- Joins two hull tubes of an underwater vehicle and carries a pivoting wing on each side. Datum: the wing axis, athwartships through the hull axis.
- Tube ends stand 24 mm fore and aft of it. Tubes: 76 outside, seats 68 H8 and 26 deep, mouths relieved to 69.6 for 9.5 mm. Six 5.7 mm holes, 6.5 mm from each end, at 0, 60, 120, 160, 240 and 300° from the top toward starboard, take the heads of M3 cap screws. Two O-rings, 63.17 x 2.62 mm, seal each tube end.
- Each wing has its own 6 mm shaft, in flanged bushes 6 x 8 x 8 (flange 12 x 1) with two 1.3 mm O-rings. The wing's boss starts 41.3 mm from the hull axis; a fork hub inside ends at 20.85.
- From each end a servo frame enters, 47.4 mm across, held by four M3 screws on a 55 mm circle at the diagonals.
- Wing lift 14 N, about 87 mm out. Depth 30 m, fresh or sea water. 5 a year.

Both wing shafts and both tubes must line up, so this is one piece of acetal, turned from each end and then milled inside. Acetal doesn't corrode and needs no coating. Its threads for joint screws that are often undone are brass inserts.

The bushes go at the two ends of an 18 mm seat, with the O-rings between them. With 12 mm between bush middles, 14 N of lift loads the outer one with about 72 N, or under 2 MPa. Two flats, 22 mm from the axis, give the inner flanges a face. Both sides' seats are reamed in one line.

Beside the 16 mm land that holds the shafts, the inside is opened to 74 mm. That removes material heavier than water and leaves a 4 mm wall, at about 3 MPa under 30 m of water. Each spigot has two O-ring grooves, and a pry groove at its shoulder.

The part in CadQuery (millimetres):

```python
"""Collar."""

import math
import cadquery as cq

PITCH = {2: 0.4, 2.5: 0.45, 3: 0.5, 4: 0.7, 8: 1}  # M8 is fine
DIAGONALS = range(45, 360, 90)
LEAD_IN = 0.5
INSERT_WALL = 0.5
HULL_R = 38
SPIGOT_R = 34
SPIGOT_L, SPIGOT_PLAY, SPIGOT_LEAD = 25, 0.075, 2  # d9 on the radius, free from 0 to 50 C; the lead-in is 15 degrees
GROOVE_W = 3.6
GROOVE_DEPTH = 2.05
GROOVES = (14, 19.5)
RELIEF, RELIEF_L, RAMP_ANGLE, MOUTH_EDGE = 0.8, 9.5, 20, 0.3  # a socket is wider than the fitted rings until they have passed its screw holes
PRY_W, PRY_DEPTH = 1.5, 2  # a groove at each seam, in which two blades lever the joint apart
JOINT_ANGLES = (0, 60, 120, 160, 240, 300)  # one screw is out of step, so that a joint closes one way only
JOINT_SCREW_X = 6.5
JOINT_THREAD = 6
FLANGE_THREAD = 8
THROAT_R, FLANGE_SCREW_R = 24, 27.5  # of the acetal collar
COLLAR_R, COLLAR_L, COLLAR_EDGE, LAND_R, LAND_L = 41, 48, 1.5, 21, 16
COLLAR_ROOM = [(26, THROAT_R), (17, 37), (LAND_L / 2, 37)]  # on each side of the land that carries the wing shafts
LAND_FLAT, LAND_FLAT_W, LAND_CORNER, WING_SEAT = 22, 13, 6.5, 40  # seats of the inner and outer bushes
WING_BUSH = dict(bore=6, outside=8, length=8, flange=12, lip=1)
WING_CRADLE_X = COLLAR_L / 2 + SPIGOT_L


def spigot(shoulder, way, radius=SPIGOT_R, skin=HULL_R):
    """A hull spigot's outline, from the pry groove at its shoulder to its end; its step fills the socket's relief."""
    r, root, step = radius - SPIGOT_PLAY, radius - GROOVE_DEPTH, RELIEF_L - MOUTH_EDGE
    neck = [(-PRY_W, skin - PRY_DEPTH), (0, skin - PRY_DEPTH), (0, r + RELIEF), (step, r + RELIEF), (step + RELIEF / math.tan(math.radians(RAMP_ANGLE)), r)]
    grooves = [p for g in GROOVES for p in ((g - GROOVE_W / 2, r), (g - GROOVE_W / 2, root), (g + GROOVE_W / 2, root), (g + GROOVE_W / 2, r))]
    lead = [(SPIGOT_L - SPIGOT_LEAD, r), (SPIGOT_L, r - SPIGOT_LEAD * math.tan(math.radians(15)))]
    return [(shoulder + way * x, y) for x, y in [*neck, *grooves, *lead]]


def mouth(x, way, radius, lead=LEAD_IN):
    """The lead-in of a bore that opens toward way."""
    return [(x, radius + lead), (x - way * lead, radius)]


def round_hull(x, radius, angles):
    """Places round the hull axis, facing outward."""
    return [cq.Location((x, 0, 0), (1, 0, 0), a) * cq.Location((0, 0, radius)) for a in angles]


def on_end(x, way, radius, angles=DIAGONALS):
    """Places on an end face, facing along way."""
    return [place * cq.Location((0, 0, 0), (0, 1, 0), 90 * way) for place in round_hull(x, radius, angles)]


def tap_drill_depth(d, depth):
    return depth + 1.6 * PITCH[d]


def turned_tools(places, profile):
    """Cutters turned from a profile of (radius, height), one at each place."""
    tool = cq.Workplane("XZ").polyline(profile).close().revolve(360, (0, 0), (0, 1)).val()
    return cq.Workplane("XY").pushPoints(places).eachpoint(lambda place: tool.moved(place))


def tapped_holes(places, d, depth):
    core, end = (d - PITCH[d]) / 2, tap_drill_depth(d, depth)
    return turned_tools(places, [(0, 0), (d / 2, 0), (d / 2, -depth), (core, -depth), (core, -end), (0, -end)])


def plain_holes(places, d, depth):
    return turned_tools(places, [(0, 0), (d / 2, 0), (d / 2, -depth), (0, -depth)])


def bush_seats(places, bush, depth):
    """A spot face for the flange and a reamed seat with its lead-in."""
    seat, spot = bush["outside"] / 2, bush["flange"] / 2 + 0.5
    return turned_tools(places, [(0, -depth), (seat, -depth), (seat, -0.3), (seat + 0.3, 0), (spot, 0), (spot, 4), (0, 4)])


def joint_places(shoulder, way, radius=SPIGOT_R + RELIEF):
    return round_hull(shoulder + way * JOINT_SCREW_X, radius, JOINT_ANGLES)


def collar_section():
    half = [(COLLAR_L / 2 - PRY_W - COLLAR_EDGE, COLLAR_R), (COLLAR_L / 2 - PRY_W, COLLAR_R - COLLAR_EDGE), *spigot(COLLAR_L / 2, 1),
            *mouth(WING_CRADLE_X, 1, THROAT_R), *COLLAR_ROOM, (LAND_L / 2, LAND_R)]
    return half + [(-x, r) for x, r in half[::-1]]


def land_window():
    """Flats for the inner bushes' flanges."""
    return (
        cq.Workplane("YZ")
        .rect(2 * LAND_FLAT, LAND_FLAT_W + 2 * LAND_CORNER)
        .extrude(LAND_L / 2, both=True)
        .edges("|X")
        .fillet(LAND_CORNER)
    )


collar = (
    cq.Workplane("XY")
    .polyline(collar_section())
    .close()
    .revolve(360, (0, 0), (1, 0))
    .cut(land_window())
    .cut(bush_seats(round_hull(0, WING_SEAT, (90, 270)), WING_BUSH, WING_SEAT))
)
for way in (-1, 1):
    collar = collar.cut(plain_holes(joint_places(way * COLLAR_L / 2, way), 3 + 2 * INSERT_WALL, JOINT_THREAD))
    collar = collar.cut(tapped_holes(on_end(way * WING_CRADLE_X, way, FLANGE_SCREW_R), 3, FLANGE_THREAD))

result = collar
```
